We need the ring that carries the magnets of the drone's outer-rotor motor and closes their magnetic circuit. Datum: the shoulder of the rotor's cap, with everything measured down from it.

The cap's spigot is 115.94 mm across and 3.5 mm long. It isn't a full ring but 18 feet, each about 6 mm wide; the motor's cooling air leaves between them, just above the shoulder, and must stay free to. The magnets form a ring, 115.94 mm outside, from 4 to 24 mm down. They make 42 poles, with a mean flux density of about 0.7 T at their faces. The motor's fixed base begins 31 mm down and must not be touched. Outward there is room up to 130 mm diameter.

It turns at up to 3,700 rpm, in spray. Four per drone, so 4,000 a year.

The flux sets the wall. One pole is about π × 114 / 42 = 8.5 mm wide, and half its flux turns each way through the ring. With a 2 mm wall that gives 0.7 × 8.5 / 2 / 2 = 1.5 T, which mild steel carries. A 1 mm wall would need 3 T, far past saturation. Aluminium wouldn't carry the flux at all.

So the ring is S235, 120 mm outside and 116 mm inside. The bore leaves 0.03 mm a side for glue on both magnets and cap. It is 30 mm long, which covers the magnets with steel to spare and stays 1 mm clear of the base.

I turn it from 120 mm tube with a 3 mm wall, so only the bore and the ends need cutting. Paint keeps rust off the steel. The bore is masked for it, because a coat would fill the 0.03 mm left for glue; what the magnets and the cap leave bare there is painted once they are glued in. Speed hardly matters: spinning stresses the ring by only a few MPa.

CAD program (build123d, mm):

```python
"""Yoke ring. z points up, and the shoulder of the rotor's cap is at z = 82."""

from math import atan2, cos, radians, tan
from build123d import *

MOTOR_D = 120
YOKE_Z = (52, 82)
YOKE_WALL = 2
Z = Vector(0, 0, 1)
CUT = Mode.SUBTRACT


def outline(points, plane=Plane.XY, grow=0):
    """A face through (u, v) or (u, v, corner radius), offset outward by grow."""
    area = sum(a[0] * b[1] - a[1] * b[0] for a, b in zip(points, [*points[1:], points[0]]))
    points = list(points) if area > 0 else list(points)[::-1]
    corners = []
    for before, here, after in zip([points[-1], *points], points, [*points[1:], points[0]]):
        a, b = (Vector(q[0] - p[0], q[1] - p[1]).normalized() for p, q in ((before, here), (here, after)))
        spot = Vector(here[0], here[1]) + (a + b).cross(Z) * (grow / (1 + a.dot(b)))
        turn = atan2(a.cross(b).Z, a.dot(b))
        if len(here) == 2 or not here[2]:
            corners.append([spot])
            continue
        radius = max(here[2] + (grow if turn > 0 else -grow), 0.6)
        lead = radius * tan(abs(turn) / 2)
        corners.append([spot - a * lead, spot + (b - a).normalized() * (radius / cos(turn / 2) - radius), spot + b * lead])
    edges = []
    for corner, following in zip(corners, [*corners[1:], corners[0]]):
        if len(corner) == 3:
            edges.append(Edge.make_three_point_arc(*corner))
        if (following[0] - corner[-1]).length > 1e-6:
            edges.append(Edge.make_line(corner[-1], following[0]))
    return Face(Wire(edges)).transform_shape(plane.reverse_transform)


def oblong(u0, u1, v0, v1, radius=0):
    return [(u0, v0, radius), (u1, v0, radius), (u1, v1, radius), (u0, v1, radius)]


def section(profile):
    """A half section (radius, z), to be revolved about z."""
    return outline(profile, Plane.XZ)


def facing(at, way):
    """The place whose z axis points along way."""
    return Plane(at, z_dir=way).location


def drill(holes):
    """Cuts a table of holes, with the drill's point, from the part in hand."""
    tools = []
    for h in holes:
        r, depth = h["d"] / 2, h["depth"]
        point = 0 if h.get("angle") == 180 else r / tan(radians(59))
        wide = h.get("tap", h.get("ream", h["d"])) / 2
        side = [(wide, -1)]
        if sink := h.get("countersink"):
            side = [(sink / 2 + 1, -1), (wide, sink / 2 - wide)]
        if wide > r:
            side += [(wide, step := h.get("tap_depth", depth - point - 0.5)), (r, step)]
        profile = [(0, -1), *side, (r, depth - point), (0, depth)]
        tools.append(Solid.revolve(section(profile), 360, Axis.Z).moved(facing(h["at"], h["along"])))
    add(tools, mode=CUT)


YOKE_BORE = MOTOR_D / 2 - YOKE_WALL
YOKE_PROFILE = oblong(YOKE_BORE, MOTOR_D / 2, *YOKE_Z)
profile = YOKE_PROFILE
holes = ()

with BuildPart() as piece:
    revolve(section(profile), Axis.Z)
    if holes:
        drill(holes)

result = piece.part
```
